A servo drives a toothed-belt pulley through a coupling. Design the upright shaft between them. Heights are from the pulley's middle, upward positive.

- **Pulley:** 12 mm H7 bore, pressed on from below, with a 4 x 4 x 12 mm key. Its bore ends at +8.3 in a recess 15.2 mm across, and the pulley's top is at +9.9.
- **Upper bearing:** 10 mm bore, +10.1 to +19.1. Its inner ring needs a shoulder at least 14.2 mm across.
- **Lower bearing:** 8 mm bore, -19 to -12. Nothing may stand out below it.
- **Coupling hub:** 10 mm bore, +30 to +41, with a 3 x 3 x 8 mm key. It slides on by hand.

The belt pulls sideways at the pulley with up to 1,020 N, always in the same direction. Torque is 1.35 N m in steady use and 5.7 N m at peak. The shaft runs in a closed, dry housing. We build 1,000 a year.

Four diameters on one axis make this a turned part, with ground seats and milled keyways. C45 is strong enough as it comes, and blackening protects it.

The belt's pull stays still while the shaft turns, so a loose inner ring would creep. Both journals are therefore 0.009 mm over size. The pulley's seat is 0.035 mm over, for a press fit. The coupling's stub is 0.015 mm under, so the hub slides on.

A collar 14.8 mm across and 1.8 mm wide lies in the pulley's recess. The pulley stops on its lower face and the upper bearing on its upper one. Below, the step from 12 to 8 mm stops the other bearing. Undercuts 0.3 mm deep let the grinding wheel run out.

The pulley's keyway is the weakest section. Bending there is 7.7 N m on an inscribed circle of 9.5 mm, about 90 MPa. Peak torque adds about 34 MPa of shear.

Both keyways are cut 0.1 mm further out than the nominal radius. The pulley's seat reaches 6.0175 mm from the axis, so a cut that ended at 6 mm would leave a skin 0.0175 mm thick and 0.9 mm wide where the key goes in.

The part in build123d (millimetres):

```python
"""Drive shaft."""

from build123d import *

SIDE = 45  # height of the block that holds the bearings
HALF = SIDE / 2  # the block's top face, above the pulley's middle
EDGE = 0.5  # the shaft's chamfers
BEARING_BORE = 10
BEARING_W = 9
LOWER_BORE = 8
LOWER_W = 7
LOWER_Z = -12
LEDGE_Z = LOWER_Z - LOWER_W
CLIP_GROOVE_W = 1.3
CLIP_EDGE = 2.1
CLIP_Z = HALF - CLIP_EDGE - CLIP_GROOVE_W  # the upper bearing's top, where a circlip holds it with 0.1 of end play
BEARING_Z = CLIP_Z - BEARING_W  # the upper bearing's inner face
SEAT_D, SEAT_GRIP = 12, 0.035  # the pulley is pressed on, H7/s6: 10 N m at the least grip, against 5.7 at the servo's peak
COLLAR_D = 14.8
COLLAR_T = 1.8
COLLAR_Z = BEARING_Z - COLLAR_T
JOURNAL_D, LOWER_JOURNAL_D = BEARING_BORE + 0.009, LOWER_BORE + 0.009  # m5: the belt's pull walks round the inner rings
STUB_D = BEARING_BORE - 0.015  # takes the coupling
RELIEF_W, RELIEF_DEPTH = 1.3, 0.3  # beside each ground seat
PULLEY_KEY = (4, 12, 2.5, 1.8)  # DIN 6885 A, in the drive shaft: width, length, depth in shaft, depth in hub
STUB_KEY = (3, 8, 1.8, 1.4)
KEY_OVERRUN = 0.1  # the keyways are cut this far past the nominal radius, as the pulley's seat is over size
COUPLING_HUB = 11
COUPLING_Z = 7.5
STUB_L = HALF - CLIP_Z + COUPLING_Z + COUPLING_HUB  # fills the lower hub
STUB_KEY_Z = CLIP_Z + STUB_L - COUPLING_HUB / 2


def shaft_outline(stub):
    """Radius and height, from the lower end up: journal, pulley seat, collar, journal and stub."""
    lower, seat, collar, journal = LOWER_JOURNAL_D / 2, (SEAT_D + SEAT_GRIP) / 2, COLLAR_D / 2, JOURNAL_D / 2

    def relief(r, shoulder):
        return [(r, shoulder - RELIEF_W), (r - RELIEF_DEPTH, shoulder - RELIEF_W), (r - RELIEF_DEPTH, shoulder)]

    points = [(0, LEDGE_Z), (lower - EDGE, LEDGE_Z), (lower, LEDGE_Z + EDGE), *relief(lower, LOWER_Z),
              (seat - EDGE, LOWER_Z), (seat, LOWER_Z + EDGE), *relief(seat, COLLAR_Z), (collar, COLLAR_Z), (collar, BEARING_Z),
              (journal - RELIEF_DEPTH, BEARING_Z), (journal - RELIEF_DEPTH, BEARING_Z + RELIEF_W), (journal, BEARING_Z + RELIEF_W)]
    if stub:
        points += [(journal, CLIP_Z), (STUB_D / 2, CLIP_Z + EDGE)]
    last, top = points[-1][0], CLIP_Z + stub
    return points + [(last, top - EDGE), (last - EDGE, top), (0, top)]


stub = STUB_L

keys = [(PULLEY_KEY, SEAT_D, 0), (STUB_KEY, BEARING_BORE, STUB_KEY_Z)] * bool(stub)  # without a stub there are no keyways
with BuildPart() as part:
    with BuildSketch(Plane.XZ):
        Polygon(*shaft_outline(stub), align=None)
    revolve(axis=Axis.Z)
    for (width, length, deep, _), d, z in keys:
        with BuildSketch(Plane.XZ.offset(deep - d / 2)):
            with Locations((0, z)):
                SlotOverall(length, width, rotation=90)
        extrude(amount=-deep - KEY_OVERRUN, mode=Mode.SUBTRACT)

result = part.part
```
